Sixteen keys on a toy robot's chest need a return force, a click near 1 N and an electrical contact, all from one piece that lies on the key board; 100,000 are needed a year. With the board's face as z = 0 and the middle of the key field as origin, the keys stand on a 4 × 4 grid of 11.2 mm pitch, each ending in a cross 4.6 mm wide at z 3.2, and they travel 1.5 mm; two feet per key, 1.4 mm across at (−4.05, −4.05) and (4.05, 4.05) from its middle, must reach the board. Each key closes its contact through a carbon pill of 3.0 × 0.5 mm after about 1 mm, bosses of 5.0 mm stand at (±25, 11.2) and (±12, −26), and two ribs at y ±22.7 hold the piece down from z 1.0.

The piece has to fold and spring back at every press, so it is silicone, pressed in a mould that already holds the sixteen pills. The sheet is 1.0 mm thick and fills the gap under the ribs.

Each dome stands 3.4 mm high, so the key's cross preloads it by 0.2 mm and the key doesn't rattle. The pill hangs 1.2 mm above the board and touches after 1.0 mm of travel; the last 0.5 mm compresses the rubber until the feet land.

The click comes from a web 0.5 mm thick that rises at 34° between radii of 4.0 and 1.7 mm. I estimate that it buckles at 1.1 N, which needs a test.

Holes of 2.1 mm let the feet through. Two ears with 5.2 mm holes locate the mat on the upper bosses, and its lower edge ends just short of the other two. Channels 0.3 mm deep under each column let the air out; closed domes would press against trapped air.

CAD program (CadQuery, mm):

```python
"""Key mat. Silicone sheet with a click dome under each key, moulded over the carbon pills; z = 0 lies on the board."""

from math import cos, radians, tan
import cadquery as cq

SIDES = (1, -1)
BOSS_D = 5.0
KEY_PITCH = 11.2
KEY_Z = 101.6
KEY_FLANGE = 10.0
KEY_STEM = -20.2
KEY_FEET, KEY_FOOT_D = [(-4.05, -4.05), (4.05, 4.05)], 1.4  # they land on the board and spare the pill
KEY_PRELOAD = 0.2
PILL_GAP = 1.2
PILL_T = 0.5
DOME_R, DOME_FOOT, PILLAR_R, WEB_T, WEB_SLOPE = 4.0, 0.5, 1.7, 0.5, 34.0  # the long, shallow web buckles at about 1.1 N and falls to 0.65 N at contact
AIR_CHANNEL = (1.2, 0.3)  # under each column of domes, out to the mat's edges
KEY_PLACES = [((column - 1.5) * KEY_PITCH, KEY_Z + (1.5 - row) * KEY_PITCH) for row in range(4) for column in range(4)]
KEY_BOARD_Y, MAT_T = -17.0, 1.0
KEY_BOARD_HOLES = [(s * x, z) for x, z in ((25, KEY_PITCH), (12, -26)) for s in SIDES]


def symmetric(half):
    return [*half, *((-u, v) for u, v in half[::-1])]


def turned(profile, places):
    """Solids of revolution about z from (radius, height) points, one at each place."""
    solid = cq.Workplane("YZ").polyline(profile).close().revolve(360, (0, 0, 0), (0, 1, 0)).val()
    return cq.Workplane("XY").pushPoints(places).eachpoint(lambda loc: solid.moved(loc))


DOMES = [(x, z - KEY_Z) for x, z in KEY_PLACES]


def web_face(r, off=0.0):
    """(radius, height) on the underside of a dome's web, or that far above it."""
    return r, DOME_FOOT + (DOME_R - r) * tan(radians(WEB_SLOPE)) + off / cos(radians(WEB_SLOPE))


top, half = KEY_BOARD_Y - KEY_STEM + KEY_PRELOAD, 1.5 * KEY_PITCH + KEY_FLANGE / 2
ear = [(half + 0.6, -half - 1.6), (half + 0.6, 4), (half + 7, 6), (half + 7, 2 * KEY_PITCH - 6), (half + 0.6, 2 * KEY_PITCH - 4), (half + 0.6, half + 1.6)]
rim, seat = (web_face(0, WEB_T)[1] - MAT_T) / tan(radians(WEB_SLOPE)), PILL_GAP + PILL_T

mat = (
    cq.Workplane("XY")
    .polyline(symmetric(ear))
    .close()
    .pushPoints(KEY_BOARD_HOLES[:2])
    .circle(BOSS_D / 2 + 0.1)
    .pushPoints([(x + u, y + v) for x, y in DOMES for u, v in KEY_FEET])
    .circle(KEY_FOOT_D / 2 + 0.35)
    .extrude(MAT_T)
)
domes = turned([(0, MAT_T / 4), (rim, MAT_T / 4), (rim, MAT_T), web_face(PILLAR_R + 0.3, WEB_T), (PILLAR_R + 0.2, top), (0, top)], DOMES)
hollows = turned([(0, -1), (DOME_R, -1), web_face(DOME_R), web_face(PILLAR_R), (PILLAR_R - 0.05, seat), (0, seat)], DOMES)
channels = (
    cq.Workplane("XY", origin=(0, 0, -1))
    .rarray(KEY_PITCH, 1, 4, 1)
    .rect(AIR_CHANNEL[0], 3 * half)
    .extrude(AIR_CHANNEL[1] + 1)
)

result = mat.union(domes).cut(hollows).cut(channels)
```
